We need a lid over the encoder at the back of a servo motor, 20,000 a year. Take the motor axis on the bracket's rear face as datum, z rearward, y up.

The bracket is an 80 mm square with 46 mm flats and relieved corners, their roots at (±27.5, ±27.5). It has M3 threads at (±35, ±19.5). On its top stands half of a cable outlet, 24 mm wide and up to y 51. Inside, its wall crosses each diagonal 36.3 mm from the axis. Between bracket and lid lies foam 1.5 mm thick, with 6 mm holes round the screws; it must close to 0.9 and no further.

The encoder board is 62 mm across, cut off at y 19.5; its connector reaches z 12.9. A rubber cable bush stands upright at z 0.45, 9.5 mm across, up to y 51, half of it in the lid. Its wings are 16.6 wide and 5.4 thick, from y 40.6 to 47.4.

Nothing may pass z 29. Expect water jets, dust and 85 °C; there is no load but the screws and the foam.

The lid carries almost no load but must stay flat on its foam when warm, so it is moulded in glass-filled PBT, with 3 mm side walls and a 2.5 mm back.

It is 15.1 mm deep. Standing 0.9 mm off the bracket, it leaves about 0.6 mm over the board's connector. Stand-offs 6 mm across and 0.9 high surround the screws. They meet the bracket and stop the foam at 40% squeeze, however hard the screws are turned.

The screws sit in corner notches 5 mm deep, which hide a 3.7 mm stack of head and washers below the back. Four small fins on the diagonals reach 36.1 mm from the axis and centre the lid inside the bracket.

The top block, 24 mm wide, forms the other half of the cable outlet, with a trough for the bush and a pocket for its wings. The shoulders without screws are cored to keep the wall even. Everything draws in one direction, with 1° of draft on the main walls.

The part in CadQuery (millimetres):

```python
"""Encoder cover. Z = 0 is its rim, which lies 0.9 behind the bracket's rear face; Z runs rearward, Y up."""

import math
import cadquery as cq

SIDE = 80
FLAT = 46  # what the corner reliefs leave of each side
RELIEF_ROOT, RELIEF_R = 27.5, 5.5  # room for the head of an M6 cap screw
EDGE_R = 1
WALL = 3  # of bracket and cover
STOCK = 0.5  # the cut for the bush's wings starts so far outside the rim
SHOULDER_NEAR, SHOULDER_FAR = 19.5, 35  # screws stand in the shoulders beside the reliefs
BOLT_PLACES = [(i * SHOULDER_NEAR, j * SHOULDER_FAR) for i, j in ((1, 1), (-1, 1), (-1, -1), (1, -1))]
COVER_SCREW_PLACES = [(y, x) for x, y in BOLT_PLACES]
FRAME_Z = 9
FRAME_L = 57
BRACKET_Z = FRAME_Z + FRAME_L
BRACKET_L = 10
BLOCK_W, BLOCK_L, BLOCK_H, BLOCK_R, BLOCK_FILLET = 24, 6, 11, 0.8, 1.2  # each half of the encoder outlet
BUSH_D, WING_W, WING_FROM, WING_TO, WING_DEPTH = 9, 17.6, 40.2, 47.8, 3
GASKET_GAP = 0.9
STANDOFF_D = 6
COVER_Z = BRACKET_Z + BRACKET_L + GASKET_GAP
BODY_L = 92
COVER_L, COVER_DRAFT, COVER_BACK_T, COVER_R = BODY_L - COVER_Z, 1, 2.5, 0.6
NOTCH_X, NOTCH_Y, NOTCH_DEPTH, NOTCH_R = 31, 15.5, 5, 2
COVER_HOLE = 3.4
CORED_HOLE = 5.6
FIN_T, FIN_FROM, FIN_TO, FIN_OUT = 1.5, 33.2, 36.1, 2.5  # they centre the cover in the bracket


def slope(degrees):
    return math.tan(math.radians(degrees))


def turned_by(point, degrees):
    c, s = math.cos(math.radians(degrees)), math.sin(math.radians(degrees))
    return (point[0] * c - point[1] * s, point[0] * s + point[1] * c)


def rounded_outline(corners):
    """A polygon through corners (x, y) or (x, y, radius), listed anticlockwise."""
    points = [c[:2] for c in corners]
    outline = cq.Sketch().polygon(points + points[:1])
    for x, y, radius in [c for c in corners if len(c) == 3]:
        outline = outline.vertices(cq.selectors.NearestToPointSelector((x, y, 0))).fillet(radius).reset()
    return outline


def rectangle(width, height, radius=0, at=(0, 0)):
    outline = cq.Sketch().push([at]).rect(width, height).reset()
    return outline.vertices().fillet(radius).reset() if radius else outline


def drafted(outline, wide_at, narrow_at, draft):
    """A prism of that outline at the height wide_at, which leans in by draft on its way to narrow_at."""
    return cq.Workplane("XY", origin=(0, 0, wide_at)).placeSketch(outline).extrude(narrow_at - wide_at, taper=draft)


def drafted_round(diameter, wide_at, narrow_at, draft):
    r = diameter / 2
    narrow_r = r - abs(narrow_at - wide_at) * slope(draft)
    return (
        cq.Workplane("XZ")
        .polyline([(0, wide_at), (r, wide_at), (narrow_r, narrow_at), (0, narrow_at)])
        .close()
        .revolve(360, (0, 0, 0), (0, 1, 0))
    )


def four_corners(corner):
    return [(*turned_by(c, 90 * k), *c[2:]) for k in range(4) for c in corner]


BODY_CORNERS = four_corners([(SIDE / 2, FLAT / 2, EDGE_R), (RELIEF_ROOT, RELIEF_ROOT, RELIEF_R), (FLAT / 2, SIDE / 2, EDGE_R)])
ROOM_SHOULDER = [(SIDE / 2 - WALL, 14, 1.5), (31, 15.5, 3), (29.2, 22.2, 1.5)]  # round a screw
ROOM_CORNERS = four_corners(ROOM_SHOULDER + [(y, x, r) for x, y, r in ROOM_SHOULDER[::-1]])


def outlet_block(seam, end):
    """Half of the encoder outlet, on top of bracket or cover."""
    top = SIDE / 2 + BLOCK_H
    outline = rounded_outline([(BLOCK_W / 2, SIDE / 2 - 2), (BLOCK_W / 2, top, BLOCK_R), (-BLOCK_W / 2, top, BLOCK_R), (-BLOCK_W / 2, SIDE / 2 - 2)])
    return drafted(outline, seam, end, 2).faces(">Z").edges("not <Y").fillet(BLOCK_R / 2)


def block_root(seam):
    """Selects the edges where that half stands on the body."""
    return cq.selectors.BoxSelector(
        (-BLOCK_W / 2 - 0.1, SIDE / 2 - 0.3, seam + 0.5),
        (BLOCK_W / 2 + 0.1, SIDE / 2 + 0.3, seam + BLOCK_L + 1),
    )


def bush_seat(seam, way, axis_at):
    """The trough and the pocket that hold the encoder lead's bush."""
    pocket = drafted(rectangle(WING_W, WING_TO - WING_FROM, 1, (0, (WING_FROM + WING_TO) / 2)), seam - way * STOCK, seam + way * WING_DEPTH, 3)
    length = BLOCK_H + WALL + 4
    trough = (
        cq.Workplane("XZ", origin=(0, SIDE / 2 - WALL - 2, 0))
        .moveTo(0, axis_at)
        .circle(BUSH_D / 2)
        .extrude(-length)
        .moveTo(0, axis_at - way)
        .rect(BUSH_D, 2)
        .extrude(-length)
    )
    return pocket.union(trough)


def notch(corner, grown=0):
    """Outline of the notch for the cover screw in that corner, or of the wall round it."""
    sx, sy, size = math.copysign(1, corner[0]), math.copysign(1, corner[1]), 20
    return rectangle(size, size, NOTCH_R + grown, (sx * (NOTCH_X - grown + size / 2), sy * (NOTCH_Y - grown + size / 2)))


inside, floor = COVER_L - COVER_BACK_T, COVER_L - NOTCH_DEPTH

room = drafted(rounded_outline(ROOM_CORNERS), 0, inside, COVER_DRAFT).faces(">Z").edges().fillet(1)
for place in COVER_SCREW_PLACES:
    room = room.cut(drafted(notch(place, COVER_BACK_T), COVER_L, floor - COVER_BACK_T, COVER_DRAFT))

cover = drafted(rounded_outline(BODY_CORNERS), 0, COVER_L, COVER_DRAFT).faces(">Z").edges().fillet(COVER_R)
cover = cover.union(outlet_block(0, BLOCK_L - GASKET_GAP / 2))
cover = cover.edges(block_root(0)).fillet(BLOCK_FILLET)
for place in COVER_SCREW_PLACES:
    cover = cover.cut(drafted(notch(place), COVER_L, floor, COVER_DRAFT))
cover = cover.cut(room).cut(bush_seat(0, 1, -GASKET_GAP / 2))

standoff = drafted_round(STANDOFF_D, 0, -GASKET_GAP, 3)
screw_hole = drafted_round(COVER_HOLE + 0.2, -GASKET_GAP, floor, 0.52)
for x, y in COVER_SCREW_PLACES:
    cover = cover.union(standoff.translate((x, y, 0))).cut(screw_hole.translate((x, y, 0)))

cored_hole = drafted_round(CORED_HOLE, 0, inside, COVER_DRAFT)
for x, y in BOLT_PLACES:  # cored to keep the wall even
    cover = cover.cut(cored_hole.translate((x, y, 0)))

rib = drafted(rectangle(5, FIN_T + 0.3, at=(FIN_FROM + 2.3, 0)), inside + 0.5, 0, 0.6)
fin = drafted(rectangle(FIN_TO - FIN_FROM, FIN_T - 0.1, at=((FIN_FROM + FIN_TO) / 2, 0)), 0, -FIN_OUT, 5)
for angle in (45, 135, 225, 315):
    cover = cover.union(rib.rotate((0, 0, 0), (0, 0, 1), angle))
    cover = cover.union(fin.rotate((0, 0, 0), (0, 0, 1), angle))

result = cover
```
